Users screw hose fittings onto the back of a laboratory bath and take them off again. This part gives each of the two ports its thread.

- One end takes a stainless tube of 12.7 mm outside diameter and 0.9 mm wall, entering 5 mm, to be welded.
- The other end is a male 1/4 NPT thread on the same axis. It takes a brass fitting with a 7 mm bore, sealed with tape.
- Fittings are tightened with 15 N·m. The user must be able to hold the port with a spanner, so that the tube is not twisted.
- The neighbouring port is 84 mm away.
- Liquid at up to 0.3 bar, -40 to 200 °C: water, glycol, alcohol or silicone oil.
- 5,000 a year.

Welding to a stainless tube settles the material: 304. Sawn hexagon bar brings its own spanner flats, so turning does almost all the work.

The part is 23 mm long. Its first 9 mm stay hexagonal, 17 mm across flats, with a 12.8 mm socket 5 mm deep for the tube. That leaves 2.1 mm of metal at the flats for the weld. A relief of 11.3 mm diameter and 2.5 mm length lets the threading tool run out before the hexagon. The thread fills the remaining 11.5 mm and tapers over its outer 7.2 mm.

The bore is 8 mm, wider than the fitting's 7 mm, so the nipple is not the narrowest place. The relief is the weakest section, with a 1.65 mm wall. Under 15 N·m its shear stress is 15,000 x 5.65 / 1,199, or about 71 MPa, below the roughly 118 MPa at which annealed 304 yields in shear.

The model, in CadQuery:

```python
"""Nipple."""

import math

import cadquery as cq

PORT_TUBE = (12.7, 0.9, 25)
NPT = (13.7, 1.411)
NPT_TIP = 13.25
NPT_TAPER = 1 / 16
NIPPLE_AF = 17
NIPPLE_HEX = 9
NIPPLE_L = 23
NIPPLE_BORE = 8
NIPPLE_SOCKET = 5
RELIEF = (11.3, 2.5)


def turned(outline):
    """A solid about z from (diameter, z) corners."""
    points = [(0, outline[0][1]), *[(d / 2, z) for d, z in outline], (0, outline[-1][1])]
    return cq.Workplane("XZ").polyline(points).close().revolve(360, (0, 0), (0, 1))


NIPPLE_CONE = [(NPT_TIP - 2, NIPPLE_L), (NPT_TIP + NPT_TAPER, NIPPLE_L - 1), (NPT[0], NIPPLE_L - (NPT[0] - NPT_TIP) / NPT_TAPER)]

result = (
    cq.Workplane("XY")
    .polygon(6, NIPPLE_AF / math.cos(math.pi / 6))
    .extrude(NIPPLE_HEX)
    .union(turned([*NIPPLE_CONE, (NPT[0], NIPPLE_HEX + RELIEF[1]), (RELIEF[0], NIPPLE_HEX + RELIEF[1]), (RELIEF[0], NIPPLE_HEX)]))
    .faces("<Z")
    .workplane(origin=(0, 0, 0))
    .cboreHole(NIPPLE_BORE, PORT_TUBE[0] + 0.1, NIPPLE_SOCKET)
)
```
